Design the shaft of a 75 N m servo motor that runs to 3,000 r/min. Stations are in mm from the mounting face, positive to the rear:

- -52 to -6: customer's gear clamp, 32 h6, with three M5 threads on a 13 circle in the end.
- -3 to 4: rubber seal lips for 35.
- 11 to 34: ball bearing, bore 40, which takes 290 N along the shaft either way.
- 41 to 63: brake hub, bore 50, 54 N m, key 8 × 7 × 20.
- 79 to 119: rotor core, bore 50, 75 N m, key 10 × 8 × 32.
- 145 to 161: ball bearing, bore 30.
- From 161.5: encoder coupling, bore 12, 6 long, with an M3 set screw 3 from its front end.

The gear pushes sideways with 780 N, at worst at the shaft's end. Rotor and brake hub go on from opposite ends. We build 3,000 a year.

Strength doesn't decide the material. At the end of the 32 mm length the bending stress is 780 × 46 / 3,217 = 11 MPa, and 75 N m adds 12 MPa of shear. The seal does: its lips need a hard track, and 42CrMo4 can be hardened there. The shaft is turned from quenched and tempered bar, and its seats are ground between centres so that they run true to each other.

The diameters rise from both ends to a 58 mm collar between brake hub and rotor core. Each part slides over smaller seats, and the hub and the core stop on the collar. The core's seat is 50.05 for a shrink fit, while the hub's is 49.97, so it slides on. The front bearing stands between a shoulder and a circlip groove, as does the hub, and that takes thrust both ways.

Keyways 4 and 5 deep carry the torque. A flat on the 12 mm stub gives the set screw one position, which fixes the encoder's angle.

CAD program (FreeCAD, mm):

```python
"""Shaft."""

import math
import FreeCAD as App
import Part
from FreeCAD import Vector

PITCH = {3: 0.5, 4: 0.7, 5: 0.8, 6: 1, 8: 1.25, 10: 1.5}
SEAL_D = 35
FRONT_BEARING = (40, 90, 23, 56, 78)
REAR_BEARING = (30, 62, 16, 40, 52)
FRONT_BEARING_X, REAR_BEARING_X = 11, 145
FRONT_BEARING_END = FRONT_BEARING_X + FRONT_BEARING[2]
BEARING_PRESS = 0.015
LAMINATION_T, LAMINATIONS = 0.35, 160
STACK_X, STACK_L = 71, LAMINATION_T * LAMINATIONS
STACK_END = STACK_X + STACK_L
CORE_BORE = 50
CORE_SHRINK = 0.05
CORE_RECESS = 8
CORE_KEY, HUB_KEY = (10, 8, 32, 5), (8, 7, 20, 4)  # DIN 6885: width, height, length, depth in the shaft
FRONT_CLIP = dict(t=1.75, lug=6, b=4.4, groove=37.5, slot=1.85, gap=5.6)  # DIN 471
HUB_CLIP = dict(t=2, lug=6.9, b=5.1, groove=47, slot=2.15, gap=6.3)  # DIN 471
SHAFT_D, SHAFT_OUT, SHAFT_STEP_X = 32, 52, -6  # 32 h6
END_PCD, END_M, END_ANGLES, CENTRE_D = 13, 5, (25, 145, 265), 4
END_TAP = 12
JOURNAL_X, COLLAR_D, NECK_D, STUB_D, STUB_L, HUB_PLAY, PRESS = 5, 58, 38, 12, 5.5, 0.03, 0.03
STUB_FLAT, STUB_FLAT_L = 5.5, 4.5  # under the set screw, from the axis
HUB_X = 41
HUB_L = 22
COUPLING_X = REAR_BEARING_X + REAR_BEARING[2] + 0.5


def polar(r, angle):
    return r * math.cos(math.radians(angle)), r * math.sin(math.radians(angle))


def lean(height, angle):
    return height * math.tan(math.radians(angle))


def chamfered(points):
    """Breaks each corner that is given as (r, z, chamfer)."""
    out = []
    for k, (r, z, *size) in enumerate(points):
        if not size:
            out.append((r, z))
            continue
        for r1, z1, *_ in (points[k - 1], points[(k + 1) % len(points)]):
            share = size[0] / math.hypot(r1 - r, z1 - z)
            out.append((r + (r1 - r) * share, z + (z1 - z) * share))
    return out


def section(points):
    """Half the section of a round piece, as (r, z)."""
    corners = [Vector(r, 0, z) for r, z in points]
    return Part.Face(Part.makePolygon(corners + corners[:1]))


def turned(points):
    return section(points).revolve(Vector(0, 0, 0), Vector(0, 0, 1), 360)


def tap_drill_depth(m, depth):
    return depth + 1.5 * PITCH[m] + 0.1


def tapped_hole(m, depth):
    """A blind thread from z = 0 downward, with the room that the tap drill leaves under it."""
    core, floor = (m - PITCH[m]) / 2, -tap_drill_depth(m, depth)
    return turned([(0, 0), (m / 2, 0), (m / 2, -depth), (core, -depth), (core, floor), (0, floor - lean(core, 20))])


def tube(outside, bore, length):
    return Part.makeCylinder(outside / 2, length).cut(Part.makeCylinder(bore / 2, length))


def keyway(x, z, width, height, length):
    """A round-ended slot along the shaft, from x outward, centred on z."""
    r, s = width / 2, (length - width) / 2
    a, b = Vector(x, -r, z - s), Vector(x, -r, z + s)
    c, d = Vector(x, r, z + s), Vector(x, r, z - s)
    wire = Part.Wire([
        Part.LineSegment(a, b).toShape(),
        Part.Arc(b, Vector(x, 0, z + s + r), c).toShape(),
        Part.LineSegment(c, d).toShape(),
        Part.Arc(d, Vector(x, 0, z - s - r), a).toShape(),
    ])
    return Part.Face(wire).extrude(Vector(height, 0, 0))


CORE_X, CORE_END, STUB_END = STACK_X + CORE_RECESS, STACK_END - CORE_RECESS, COUPLING_X + STUB_L
HUB_SEAT_D, CORE_SEAT_D = CORE_BORE - HUB_PLAY, CORE_BORE + CORE_SHRINK
FRONT_SEAT_D, REAR_SEAT_D = FRONT_BEARING[0] + BEARING_PRESS, REAR_BEARING[0] + BEARING_PRESS  # m5
KEYWAYS = ((HUB_X + HUB_L / 2, HUB_KEY), (STACK_X + STACK_L / 2, CORE_KEY))
CLIP_GROOVES = ((FRONT_BEARING_X, FRONT_CLIP), (HUB_X, HUB_CLIP))


def shaft_profile(grind=0):
    """From the front end to the rear one; grind is the stock a side on the ground seats."""
    nose, track, front, hub, core, rear, stub = (d / 2 + grind for d in (SHAFT_D, SEAL_D, FRONT_SEAT_D, HUB_SEAT_D, CORE_SEAT_D, REAR_SEAT_D, STUB_D + PRESS))
    lead = 0.6 + grind
    return chamfered([
        (0, -SHAFT_OUT), (nose, -SHAFT_OUT, 1 + grind), (nose, SHAFT_STEP_X), (track - lead, SHAFT_STEP_X), (track, SHAFT_STEP_X + lean(lead, 70)), (track, JOURNAL_X),
        (front, JOURNAL_X, lead), (front, FRONT_BEARING_END), (hub, FRONT_BEARING_END, lead), (hub, HUB_X + HUB_L), (COLLAR_D / 2, HUB_X + HUB_L, 0.5), (COLLAR_D / 2, CORE_X, 0.5),
        (core, CORE_X), (core, CORE_END, 1 + grind), (NECK_D / 2, CORE_END), (NECK_D / 2, REAR_BEARING_X, 0.5), (rear, REAR_BEARING_X), (rear, COUPLING_X, lead),
        (stub, COUPLING_X), (stub, STUB_END, lead), (0, STUB_END)])


shaft = turned(shaft_profile())
for x, clip in CLIP_GROOVES:
    shaft = shaft.cut(tube(COLLAR_D, clip["groove"], clip["slot"]).translated(Vector(0, 0, x - clip["slot"])))
for x, (width, height, length, depth) in KEYWAYS:
    shaft = shaft.cut(keyway(CORE_BORE / 2 - depth, x, width, height, length))
shaft = shaft.cut(Part.makeBox(STUB_D, STUB_D, STUB_FLAT_L, Vector(STUB_FLAT, -STUB_D / 2, STUB_END - STUB_FLAT_L)))
for end, way in ((-SHAFT_OUT, 1), (STUB_END, -1)):  # centre holes for grinding
    shaft = shaft.cut(Part.makeCone(CENTRE_D / 2, 0, CENTRE_D / 2 / math.tan(math.radians(30)), Vector(0, 0, end), Vector(0, 0, way)))
for angle in END_ANGLES:
    place = App.Placement(Vector(*polar(END_PCD / 2, angle), -SHAFT_OUT), App.Rotation(Vector(1, 0, 0), 180))
    shaft = shaft.cut(tapped_hole(END_M, END_TAP).transformed(place.toMatrix()))

result = shaft.removeSplitter()
Part.show(result)
```
